A 2 mm thick, 4 mm wide plug pin must find a firm electrical grip inside an outlet, carrying 10 A. The contact stands on a flat copper rail, which is the datum, with the pin's axis at its middle. It lives in a moulded chamber 8.2 mm along the pin's width and 6.1 mm across, whose roof may be as low as 21 mm above the rail. Beside the pin, two ribs 1.1 mm thick reach 9 mm down from the roof in its mid-plane. On one side the chamber's wall, from 4.1 to 5.6 mm off the axis, ends 1 mm above the rail. The pin arrives through a slot 2.4 mm wide at its throat. A plug has three such pins and should withdraw at 10 to 50 N; a hard pull puts 20 N on one contact. 360,000 are needed a year.

Each pin's share of the withdrawal force is 3.3 to 16.7 N, so two leaves pressing with about 12 N each suit: 4 to 11 N for friction between 0.17 and 0.45.

The contact is a U bent from 1 mm brass strip in a progressive die, then tinned with its rail. The leaves are 7 mm wide and stand astride the ribs, with a gap of about 1.1 mm, so a pin spreads each by 0.43 mm. As a cantilever 18.2 mm long, a leaf gives 3 × 110,000 × 0.58 × 0.43 / 18.2³ = 13.7 N at about 214 MPa. The bends at the heel soften it a little.

The tips flare by 23 degrees to a mouth 2.7 mm wide, more than the slot's throat, and their corners are rounded.

A flat foot runs out 5 mm past the leaves. It gives the weld a place away from the springing metal, and it lies under the chamber's wall, which takes a hard pull.

The part in CadQuery (millimetres):

```python
"""C13 contact."""

import cadquery as cq
from math import atan2, cos, pi, radians, sin, tan

WALL = 1.5
FLANGE_T = 2
C13 = dict(leaf=7, heel=4.8)  # IEC 60320 C13, 10 A, in pairs
C19 = dict(depth=20)  # IEC 60320 C19, 16 A
LEAF_T, LEAF_BEND, LEAF_PINCH, LEAF_CORNER, FOOT = 1, 0.8, 1.1, 1, 5
FLARE_RUN, FLARE_ANGLE, HEADROOM = 1.8, 23, 0.5
EARTH_LEVEL = FLANGE_T - C19["depth"] - WALL - LEAF_T


def leaf_line(kind):
    """The middle of a leaf as y, z over its rail: heel, pinch, tip."""
    tip, pinch = FLANGE_T - WALL - HEADROOM - EARTH_LEVEL, (LEAF_PINCH + LEAF_T) / 2
    return [(kind["heel"] / 2, LEAF_T / 2), (pinch, tip - FLARE_RUN), (pinch + FLARE_RUN * tan(radians(FLARE_ANGLE)), tip)]


def leaf_lean(kind):
    heel, pinch, _ = leaf_line(kind)
    return atan2(heel[0] - pinch[0], pinch[1] - heel[1])


def foot_width(kind):
    """The flat between the two bends of the U."""
    return kind["heel"] - (2 * LEAF_BEND + LEAF_T) * tan(pi / 4 + leaf_lean(kind) / 2)


def leaf_side(kind, out):
    """The leaf line moved outwards, with sharp corners."""
    heel, pinch, tip = leaf_line(kind)
    lean, flare = leaf_lean(kind), radians(FLARE_ANGLE)
    miter, reach = (lean - flare) / 2, out / cos((lean + flare) / 2)
    return [
        (heel[0] + out * tan(pi / 4 + lean / 2), heel[1] - out),
        (pinch[0] + reach * cos(miter), pinch[1] + reach * sin(miter)),
        (tip[0] + out * cos(flare), tip[1] - out * sin(flare)),
    ]


kind = C13

outer, inner = leaf_side(kind, LEAF_T / 2), leaf_side(kind, -LEAF_T / 2)
half = outer + inner[::-1]
spring = (
    cq.Workplane("YZ")
    .polyline(half + [(-y, z) for y, z in half[::-1]])
    .close()
    .extrude(kind["leaf"] / 2, both=True)
)

# The heel bends inwards, the pinch outwards
bends = [
    (outer[0], LEAF_BEND + LEAF_T),
    (inner[0], LEAF_BEND),
    (outer[1], LEAF_BEND),
    (inner[1], LEAF_BEND + LEAF_T),
]
for (y, z), radius in bends:
    for side in (-1, 1):
        spring = spring.edges(cq.selectors.NearestToPointSelector((0, side * y, z))).fillet(radius)

# Round the corners of the tips
spring = spring.faces(">Z").edges("not |X").fillet(LEAF_CORNER)

foot = cq.Workplane("XY").box(
    kind["leaf"] / 2 + FOOT, foot_width(kind), LEAF_T, centered=(False, True, False)
)

result = spring.union(foot)
```
